Small gear wanted, 1,600 a year. On a rotating disc in a loom, it links a fixed steel sun wheel (module 1, 40 teeth, on the disc's axis) to a brass wheel with 20 teeth whose axis is at radius 54. Our gear's own axis lies on the same line, on a shoulder screw 8 in diameter. Between the screw's head and the disc's face there is 6.2. The sun's teeth begin 1 from the disc's face and end at 8.1. The disc turns at 386 rpm. Tooth load stays under 5 N. Cotton yarn passes within a few centimetres, so the gear has to run without lubricant among lint.

The gear must fill the line between sun and brass wheel: (40 + z) / 2 + (z + 20) / 2 = 54 gives z = 24. Its axis then sits at radius 32. The count does not change the overall ratio, only the spacing.

Both mates are metal, so I choose acetal, which runs dry against steel and brass. It is turned, reamed and hobbed.

Relative to the disc it spins at 386 x 40 / 24 = 643 rpm. On an 8 pivot that is 0.27 m/s, slow enough for the acetal to be its own bearing. The bore is 8.1, with no bush.

It is 6 wide, which leaves 0.2 of end play under the screw's head. About 5 of that meets the sun. At 5 N the root stress is only some 3 MPa, so the wheel stays a plain disc without hub or web.

The part in build123d (millimetres):

```python
"""Leno idler."""

import math
from build123d import *

SIDES = (-1, 1)
THINNING = 0.05
PIVOT_BORE = 8.1  # runs on a shoulder screw of 8
PLANET_FACES = (-6.1, -0.1)
IDLER_TEETH = 24


def polar(centre, radius, angle):
    return centre[0] + radius * math.cos(math.radians(angle)), centre[1] + radius * math.sin(math.radians(angle))


WAYS = {"+x": (1, 0, 0), "-x": (-1, 0, 0), "+y": (0, 1, 0), "-y": (0, -1, 0), "+z": (0, 0, 1), "-z": (0, 0, -1)}


def closed(runs):
    """A face bounded by runs of one point (a corner) or three (an arc), joined by straight lines."""
    edges = []
    for run, following in zip(runs, runs[1:] + runs[:1]):
        if len(run) == 3:
            edges.append(Edge.make_three_point_arc(*run))
        if math.dist(run[-1], following[0]) > 1e-6:
            edges.append(Edge.make_line(run[-1], following[0]))
    return Face(Wire(edges))


def discs(diameter, centres=((0, 0),)):
    return Sketch([Face(Wire.make_circle(diameter / 2, Plane((u, v, 0)))) for u, v in centres])


def flank(module, teeth, thinning=THINNING):
    """Radius and half angle of a 20 degree involute tooth, from root to tip."""
    pitch = module * teeth / 2
    base, root, tip = pitch * math.cos(math.radians(20)), pitch - 1.25 * module, pitch + module

    def involute(radius):
        angle = math.acos(min(base / radius, 1))
        return math.tan(angle) - angle

    half = (math.pi / 2 - thinning) * module / (2 * pitch) + involute(pitch)
    return [(r, math.degrees(half - involute(r))) for r in ([root] if root < base else []) + [max(root, base), pitch, tip]]


def gear(module, teeth, gap_first=False, thinning=THINNING):
    """Small wheels have their roots rounded by the hob."""
    rows, runs, corner = flank(module, teeth, thinning), [], 0.38 * module
    root, half = rows[0]
    if rows[-3][0] - root > corner:
        rows[:1] = [(r, half + math.degrees(side / r)) for r, side in (polar((root + corner, 1.1 * corner), corner, angle) for angle in (180, 225, 270))]
    for k in range(teeth):
        rise, fall = ([polar((0, 0), r, 360 * (k + gap_first / 2) / teeth + s * half) for r, half in rows] for s in SIDES)
        runs += [run for run in (rise[:-3], rise[-3:], fall[:-4:-1], fall[-4::-1]) if run]
    return closed(runs)


def plane_at(axis, at):
    return {"x": Plane.YZ.offset(at), "y": Plane.XZ.offset(-at), "z": Plane.XY.offset(at)}[axis]


def pad(axis, sketch, start, end, mode=Mode.ADD):
    extrude(plane_at(axis, min(start, end)) * sketch, amount=abs(end - start), dir=WAYS["+" + axis], mode=mode)


def pocket(axis, sketch, start, end):
    pad(axis, sketch, start, end, Mode.SUBTRACT)


def bore(axis, diameter, start, end, centres=((0, 0),)):
    pocket(axis, discs(diameter, centres), start, end)


with BuildPart() as part:
    pad("x", gear(1, IDLER_TEETH, gap_first=True), *PLANET_FACES)
    bore("x", PIVOT_BORE, *PLANET_FACES)

result = part.part
```
